- Hinge pin between two links of a robot's track, and the part that the sprocket drives.
- 16,500 a year.
- Datum: the track's middle.
- The links are 94 mm wide together, with 6.25 mm holes. They need 0.4 mm of play at each end.
- Sprocket teeth act on both ends, from 48.5 to 54.5 mm out, in round gaps of 7.2 mm radius.
- A round nut forms one driven end: 14 mm across and 8.6 mm long. It has a 6.1 mm recess 2 mm deep, then M5 from 3.2 mm on. It must tighten without squeezing the links.
- Overall width over both ends: 112 mm.
- Load: at the drive's peak, 392 N from the teeth at each end.
- Wet, gritty ground; dealers undo it with hand tools.

16,500 a year of a headed, threaded rod would be work for cold heading, but this head is too big for it. It would take 44 mm of 6 mm wire, over seven diameters, where two blows gather about four and a half, and stainless 304 hardens as it is formed. So the pin is turned from 14 mm bar on a sliding-head lathe, though three quarters of the bar goes to chips. Stainless 304 resists rust.

The head is itself the driven end: 14 mm across to suit the 7.2 mm gaps, and 8.6 mm long to reach the full width. Its outer edge is coned, but the full diameter still covers the whole tooth. A 4 mm hexagon socket, 2.5 mm deep, takes a common key.

The 6 mm shank is 96.8 mm long: 94 for the links, 0.8 for play and 2 inside the nut. The nut stops on the shank's shoulder, so it can be done up tight while the links stay free. The spigot ends 2.1 mm short of the tooth's middle and is loose in its recess, so the thread may have to take all of the side load.

If one pin took the full 392 N at an end, the shank at the link's face would see 392 x 4.5 mm, or 83 MPa. The M5 root, 2.1 mm from the tooth's middle, would see at most about 130 MPa.

The part in CadQuery (millimetres):

```python
"""Track pin. Its head and its nut are the round ends that the sprocket's teeth drive.

z = 0 lies under the head, 47.4 mm from the track's middle; the thread points to -z.
"""

import math

import cadquery as cq

LEAD_IN = 0.5
TRACK_W = 112  # over the pins' ends
LINK_W = 94
PIN_D = 6
PIN_THREAD = 5
PIN_END_D = 14
PIN_PLAY = 0.4  # under its head and its nut
PIN_END_L = (TRACK_W - LINK_W) / 2 - PIN_PLAY
PIN_SPIGOT = 2
PIN_KEY, PIN_KEY_DEPTH = 4, 2.5


def hexagon(across_flats, z=0):
    radius = across_flats / math.sqrt(3)
    corners = [(radius * math.cos(math.radians(a)), radius * math.sin(math.radians(a))) for a in range(0, 360, 60)]
    return cq.Workplane("XY", origin=(0, 0, z)).polyline(corners).close()


PIN_SHANK = LINK_W + 2 * PIN_PLAY + PIN_SPIGOT
PIN_L = TRACK_W - PIN_END_L - 0.3
PIN_CROWN = [(PIN_END_D / 2, 0), (PIN_END_D / 2, PIN_END_L - 1.2), (PIN_END_D / 2 - 0.8, PIN_END_L - 0.5), (PIN_END_D / 2 - 3, PIN_END_L)]
PIN_SECTION = [(0, -PIN_L), (PIN_THREAD / 2 - LEAD_IN, -PIN_L), (PIN_THREAD / 2, LEAD_IN - PIN_L), (PIN_THREAD / 2, -PIN_SHANK), (PIN_D / 2, -PIN_SHANK), (PIN_D / 2, 0), *PIN_CROWN, (0, PIN_END_L)]

pin = (
    cq.Workplane("XZ")
    .polyline(PIN_SECTION)
    .close()
    .revolve(360, (0, 0), (0, 1))
    .cut(hexagon(PIN_KEY, PIN_END_L).extrude(-PIN_KEY_DEPTH))
)

result = pin
```
